The beam is the long moving member of a record cleaning arm. It balances on a pivot, with a brush in front and a weight behind. Datum: the pivot's axis at the beam's top face.

- Pivot cap: knurled neck, 6.0 mm across, pressed in from below without play.
- Weight: 12 g, 25.4 mm long and 12 mm wide, bonded underneath, centred 25.3 mm behind.
- Rest pad: 12 mm wide and 10 mm long, stuck underneath, 50 mm in front.
- Brush clamp: a tongue 9 mm wide and 7 mm high, bonded to a flat rear-facing surface. Its lower edge is 150.8 mm in front and 11.5 mm down, and it stands 10° from upright, with that edge foremost.

The balance is worked out for a beam of 7 to 8 g. Charge must pass from the clamp to the cap. Fingers lift it daily, and it is the part people see. 10,000 a year.

Charge and the 7 to 8 g decide this. Plastic does not conduct, and steel of the same section would weigh over 22 g. Aluminium 5052 strip, 12 mm wide and 1.21 mm thick, gives 198 × 12 × 1.21 mm × 0.00268 g/mm³ = 7.7 g, slightly less with its hole.

The width is that of the weight and the pad, so their edges line up. The tail ends 38 mm behind the pivot, flush with the weight. In front, the strip turns down by 80° at 150 mm. That makes the clamp's face in the same piece, with the 10° lean. The inside radius is 1.5 mm, more than the thickness, so the bend does not crack.

The cap's hole is 5.9 mm, so the knurl bites. It leaves 3 mm of strip on each side. The corners are rounded to 0.7 mm for fingers.

A progressive die pierces, cuts and bends it. It is then anodised, with the hole and the clamp's face masked.

CAD program (CadQuery, mm):

```python
"""Beam."""

import math

import cadquery as cq

BEAM_W, BEAM_T, CORNER_R = 12, 1.21, 0.7  # slit coil of a stock gauge
BEAM_FRONT, BEAM_TAIL = 150, 38
NOSE_L, NOSE_ANGLE, NOSE_R = 11.5, 80, 1.5
DOME_D = 6
CAP_HOLE_D = DOME_D - 0.1  # the cap's knurled neck bites into it, without play

angle = math.radians(NOSE_ANGLE)
corner = (-BEAM_FRONT, 0)
inner_corner = (-BEAM_FRONT + BEAM_T * math.tan(angle / 2), -BEAM_T)
tip = (corner[0] - NOSE_L * math.cos(angle), -NOSE_L * math.sin(angle))
inner_tip = (tip[0] + BEAM_T * math.sin(angle), tip[1] - BEAM_T * math.cos(angle))

beam = (
    cq.Workplane("YZ")
    .polyline([(BEAM_TAIL, 0), corner, tip, inner_tip, inner_corner, (BEAM_TAIL, -BEAM_T)])
    .close()
    .extrude(BEAM_W / 2, both=True)
    .edges(cq.selectors.NearestToPointSelector((0, *corner)))
    .fillet(NOSE_R + BEAM_T)
    .edges(cq.selectors.NearestToPointSelector((0, *inner_corner)))
    .fillet(NOSE_R)
    .edges()
    .filter(lambda e: e.Length() < BEAM_T + 0.01)
    .fillet(CORNER_R)
    .faces(">Z")
    .workplane(origin=(0, 0, 0))
    .hole(CAP_HOLE_D)
)

result = beam
```
